At 26,000 rpm this bladed half of a small suction fan helps to hold a robot on glass with 3,800 Pa. Its other half is a flat back plate, 64 mm across, with a central pilot 26.23 mm across and 1 mm high; the two become one rotor, which turns counter-clockwise seen from the plate's side. Measured along the axis from the plate's face, the floor of the fan's well begins at 6.2 mm and ends at 8 mm, with a 27.2 mm opening through which the air comes in; the well's bore is 70.4 mm. The air is damp from wet cloths. Yearly need: 60,000.

Speed settles the material. At 64 mm the rim runs at π x 0.064 x 433 = 87 m/s, which puts about 1,360 x 87² = 10 MPa of hoop stress into a free ring. PA6-GF30 is stiff and strong enough, and can be moulded thin. The pressure asked is 0.42 of ρu² (9,100 Pa), a fair demand on backward-curved blades.

Nine such blades, 1.4 mm thick, stand on a 1.2 mm shroud. They are open toward the back plate, so the mould draws straight off them. Their inner ends are cut to 26.2 mm and grip the plate's pilot, which centres both halves.

A ridge 0.3 mm high on each blade melts in the ultrasonic weld. An inlet lip, 24 mm inside and 26.2 mm outside, reaches into the well's opening with 0.5 mm all round, and so limits the air that leaks back.

CAD program (CadQuery, mm):

```python
"""Impeller. Shroud with inlet lip and blades, whose ridges are welded to the back plate.
z = 0 lies on the glass; the plate's face, from which the brief measures, is at z = 47, and the inlet lies toward -z.
The welded rotor is balanced to G6.3 by nibbling the plate's rim"""

import math
import cadquery as cq

DRAFT = 0.8
DIRECTOR = 0.3  # height of the ridges that an ultrasonic weld melts; the welded pieces are drawn before they sink by it
MOTOR_Z = 38
GASKET_GAP = 1
FLANGE_Z = MOTOR_Z + GASKET_GAP
IMPELLER_D = 64
INLET_D = 24
EYE_LIP = 1.1
SHROUD_Z = 41.6
BLADE_Z = 42.8
PLATE_Z = 47
BLADES = 9
FAN_PILOT_D = 26.2


def tan(degrees):
    return math.tan(math.radians(degrees))


def polar(r, degrees):
    return r * math.cos(math.radians(degrees)), r * math.sin(math.radians(degrees))


def prism(outline, z0, z1, draft=DRAFT):
    """An outline that stands at z0 and narrows toward z1."""
    end = outline.offset2D(-(z1 - z0) * tan(draft), "intersection")[0]
    wires = [outline.translate(cq.Vector(0, 0, z0)), end.translate(cq.Vector(0, 0, z1))]
    return cq.Workplane(obj=cq.Solid.makeLoft(wires))


def blade(width, r0, r1):
    """Outline of a backward-curved blade between two radii."""
    (cx, cy), bend = polar(17, 100), 23

    def angle(r):
        return 280 - math.degrees(math.acos((17**2 + bend**2 - r * r) / (2 * 17 * bend)))

    def side(r):
        return [(cx + x, cy + y) for x, y in (polar(r, a) for a in (a0, (a0 + a1) / 2, a1))]

    a0, a1 = angle(r0), angle(r1)
    out, back = side(bend + width / 2), side(bend - width / 2)[::-1]
    return (
        cq.Workplane("XY")
        .moveTo(*out[0])
        .threePointArc(out[1], out[2])
        .lineTo(*back[0])
        .threePointArc(back[1], back[2])
        .close()
        .val()
    )


eye, top, tip = INLET_D / 2, PLATE_Z - DIRECTOR, IMPELLER_D / 2 - 0.7

impeller = (
    cq.Workplane("XZ")
    .polyline([
        (eye + 0.05, FLANGE_Z), (eye + EYE_LIP, FLANGE_Z), (eye + EYE_LIP, SHROUD_Z), (IMPELLER_D / 2, SHROUD_Z),
        (IMPELLER_D / 2, BLADE_Z), (eye + 0.5, BLADE_Z), (eye, BLADE_Z - 0.5),
    ])
    .close()
    .revolve(360, (0, 0), (0, 1))
)

pilot = cq.Workplane("XY", origin=(0, 0, BLADE_Z)).circle(FAN_PILOT_D / 2).extrude(top - BLADE_Z)
vane = prism(blade(1.4, eye, tip), BLADE_Z, top).cut(pilot)
vane = vane.union(prism(blade(2 * DIRECTOR, eye + 2.5, tip - 0.5), top, PLATE_Z, 35))  # energy directors

for k in range(BLADES):
    impeller = impeller.union(vane.rotate((0, 0, 0), (0, 0, 1), k * 360 / BLADES))

result = impeller
```
